Grippers are screwed to the last rotating piece of a small robot arm, which must offer an ISO 9409-1-50-4-M6 face and carry 3 kg with up to 25 N m of drive torque. Measured back from the tool face, the drive's output flange faces it at 9 mm: it is 50 mm across and 4 mm thick, and is held by eight M3×12 screws put in from the tool side on a 44 mm circle, which need 4 mm of thread in the gear behind, with a 3 mm dowel midway between two of them. Behind it a 70 mm gear body starts at 20 mm, and the wrist's 84 mm housing, which stands still, ends at 22.5 mm. A felt dust ring is stuck to that end, 72 mm inside, 75.6 mm outside and 0.8 mm thick, and must rub on this piece. Tools are changed often, in a dry workshop; 500 a year.

Everything but the holes is round, so I turn it from 6061-T6 and drill it.

The standard sets the front: a 63 mm boss, a 31.5 mm H7 recess 6.2 mm deep, four M6 threads and a 6 mm pin hole on a 50 mm circle. The recess has a closed floor, 2.8 mm thick.

The M3 heads must stay below the tool face, so they sit in counterbores 5 mm deep. That leaves a 4 mm web: 4 mm of web and 4 mm of output flange leave 4 mm of a 12 mm screw for the gear's thread. The M6 threads are turned 22.5° from the M3 screws, which leaves 3 mm of metal between the holes. At 25 N m each M3 screw's share is 25,000 / 22 / 8 = 142 N, which friction carries.

Bare in 6061, the M6 threads would wear and strip when tools are changed often. So each has a stainless steel wire insert, M6 and 6 mm long, in a hole drilled 6.3 mm and tapped 7.3 mm across for it. The 8 mm of thread has room for that, and 2.85 mm of metal is left to the side of the boss. The inserts go in before the piece is screwed to the drive, while their broken-off tangs can still be taken out from behind.

A 50 mm H7 pilot centres the piece on the drive. A 79 mm skirt with a 71.4 mm bore surrounds the gear and stops 0.6 mm short of the wrist, which presses the 0.8 mm felt by 0.2 mm.

The model, in CadQuery:

```python
"""Tool flange. z = 0 lies 36.5 mm behind the tool face, and z runs from the tool toward the wrist."""

import math
import cadquery as cq

TOOL_DROP = 61  # J5 to the tool face
J6_SEAM = 38.5  # where the drive's housing ends
GAP = 0.6  # running gap between two links
LEAD_IN = 0.5
DOWEL = 3
OUTPUT_T = 4

# the size 14 drive's catalogue sizes
gear, ring, length = 70, 50, 23.5
out_pcd, out_bolts, flange, web = 44, 8, 4, 4
output_z = -length - OUTPUT_T

seat = 18
origin = seat - flange
TOOL_RING, TOOL_BOSS, TOOL_BOSS_HIGH = 79, 63, 6.5
TOOL_RECESS, TOOL_RECESS_DEEP, TOOL_PCD, TOOL_PIN, TOOL_THREAD, TOOL_PILOT = 31.5, 6.2, 50, 6, 8, 4
TOOL_INSERT = 7.3  # across the thread that takes an M6 wire insert, 6 long
TOOL_FACE = J6_SEAM - TOOL_DROP - origin
PITCH = 1
TAP_DRILL = 6.3


def polar(r, turn):
    return r * math.cos(math.radians(turn)), r * math.sin(math.radians(turn))


top, step, floor = -origin - GAP, TOOL_FACE + TOOL_BOSS_HIGH, TOOL_FACE + TOOL_RECESS_DEEP
# half section, given as (diameter, z)
profile = [(0, floor), (TOOL_RECESS, floor), (TOOL_RECESS, TOOL_FACE), (TOOL_BOSS, TOOL_FACE), (TOOL_BOSS, step), (TOOL_RING, step), (TOOL_RING, top),
           (gear + 1.4, top), (gear + 1.4, output_z + TOOL_PILOT), (ring, output_z + TOOL_PILOT), (ring, output_z), (0, output_z)]

piece = (
    cq.Workplane("XZ")
    .polyline([(d / 2, z) for d, z in profile])
    .close()
    .revolve(360, (0, 0), (0, 1))
)
piece = piece.edges(cq.selectors.RadiusNthSelector(1)).edges(">Z").chamfer(LEAD_IN)  # mouth of the output's pilot
piece = piece.edges(cq.selectors.RadiusNthSelector(-1)).chamfer(LEAD_IN)  # both ends of the rim
piece = piece.faces("<Z").edges().chamfer(1)

thick, turn = output_z - TOOL_FACE, 180 / out_bolts

# The output flange's rim closes the ends of the tool's threads.
result = (
    piece.copyWorkplane(cq.Workplane("XY", origin=(0, 0, TOOL_FACE)))
    # output screws
    .polarArray(out_pcd / 2, 0, 360, out_bolts).circle(6 / 2).cutBlind(thick - web)
    .polarArray(out_pcd / 2, 0, 360, out_bolts).circle(3.4 / 2).cutBlind(thick)
    # tool threads, with the tap drill's runout
    .polarArray(TOOL_PCD / 2, turn + 45, 360, 4).circle(TOOL_INSERT / 2).cutBlind(TOOL_THREAD)
    .polarArray(TOOL_PCD / 2, turn + 45, 360, 4).circle(TAP_DRILL / 2).cutBlind(TOOL_THREAD + 2 * PITCH)
    # tool pin, reamed
    .pushPoints([polar(TOOL_PCD / 2, turn + 180)]).circle(TOOL_PIN / 2).cutBlind(TOOL_RECESS_DEEP)
    .pushPoints([polar(TOOL_PCD / 2, turn + 180)]).circle((TOOL_PIN - 0.2) / 2).cutBlind(TOOL_RECESS_DEEP + 0.8)
    # output dowel
    .pushPoints([polar(out_pcd / 2, turn)]).circle((DOWEL + 0.2) / 2).cutBlind(thick)
)
```
